Job: hold a feed motor on the end of a slide and take the thrust of its lead screw. Coordinates start at the screw's axis on the slide's end face; +y points to the slide's outer face, which is at y = 16.

The slide offers M3 threads at (±21, 7.5) and 3 mm dowels at (±21, 0.5), standing out 4 mm. The motor, 0.7 kg, stands on four 35 mm posts with M4 studs 7 mm long at (±23.57, ±23.57).

The screw's 5 mm journal runs in a bush 9 mm across and 5 mm long, including a 13 x 2 mm flange that must lie flush with the slide's end. A 12 mm thrust washer seats 5.5 mm out from that face. A 13 mm coupling starts at 8 mm.

A fixed column face lies at y = -29. Thrust reaches 1,300 N either way when a pupil forces the crank. That push, 100 N in any direction across the screw, acts 124 mm out from the slide's end. Indoors, dusty. 1,000 a year.

I mill this from 6061-T6 flat bar in two set-ups, one for each face. It is 55 mm square, enough to surround the post threads, and stays 1.5 mm clear of the column.

The thickness is 8 mm. That gives the 7 mm studs their full thread and brings the outer face level with the coupling's start. A recess 2 mm deep sinks the bush's flange on the inside, and one 2.5 mm deep outside seats the washer at 5.5. Between them stays a 3.5 mm web, which takes the thrust in both directions.

The dowel holes, 3.02 mm and 5 mm deep, put the bush on the screw's axis; the screws only clamp. When the thrust pulls the plate off, it levers about the slide's edge at y = 16, and the push on the crank can tip the motor the same way. The two M3 screws then carry (1,300 x 16 + 100 x 124) / 8.5 = 3,910 N, or 1,950 N each, about 390 MPa. They must be of class 8.8 or better, which yields at 640 MPa. Their heads are sunk.

The model, in CadQuery:

```python
"""Mount plate."""

import cadquery as cq

M3_CLEAR = 3.4
M3_SINK = 6
M3_SINK_H = 3.3
LEAD_IN = 0.3
SLIP = 0.02  # play of a dowel in its reamed hole
SLIDE_SCREW = 16
END_SCREW_X = 21
END_SCREW_DEPTH = 8.5
DOWEL_D = 3
DOWEL_DEPTH = 15.5
DOWEL_HOLE = 5
MOUNT, MOUNT_T, MOUNT_R = 55, 8, 3
NEMA_PITCH = 47.14
BUSH_D = 9
BUSH_FLANGE_T = 2
THRUST_RECESS_D = 14
THRUST_RECESS_H = 2.5
THRUST_AT = MOUNT_T - THRUST_RECESS_H


def mount_outline():
    return cq.Sketch().rect(MOUNT, MOUNT).vertices().fillet(MOUNT_R)


def motor_plate(outline, screws, clear, sink, sink_h):
    """A plate for four posts, with the screw's flanged bush inside and its thrust washer outside; its face to the slide is z = 0."""
    bore = (
        cq.Workplane("XZ")
        .polyline([
            (0, 0),
            (THRUST_RECESS_D / 2, 0),
            (THRUST_RECESS_D / 2, BUSH_FLANGE_T),
            (BUSH_D / 2 + LEAD_IN, BUSH_FLANGE_T),
            (BUSH_D / 2, BUSH_FLANGE_T + LEAD_IN),
            (BUSH_D / 2, THRUST_AT),
            (THRUST_RECESS_D / 2, THRUST_AT),
            (THRUST_RECESS_D / 2, MOUNT_T),
            (0, MOUNT_T),
        ])
        .close()
        .revolve(360, (0, 0), (0, 1))
    )
    return (
        cq.Workplane("XY")
        .placeSketch(outline)
        .extrude(MOUNT_T)
        .faces(">Z")
        .workplane(origin=(0, 0, MOUNT_T))
        .tag("top")
        .rarray(NEMA_PITCH, NEMA_PITCH, 2, 2)
        .hole(4)  # M4
        .workplaneFromTagged("top")
        .pushPoints(screws)
        .cboreHole(clear, sink, sink_h)
        .cut(bore)
    )


END_SCREWS, DOWELS = ([(side * END_SCREW_X, SLIDE_SCREW - depth) for side in (-1, 1)] for depth in (END_SCREW_DEPTH, DOWEL_DEPTH))

dowel_holes = cq.Workplane("XY").pushPoints(DOWELS).circle((DOWEL_D + SLIP) / 2).extrude(DOWEL_HOLE)

result = motor_plate(mount_outline(), END_SCREWS, M3_CLEAR, M3_SINK, M3_SINK_H).cut(dowel_holes)
```
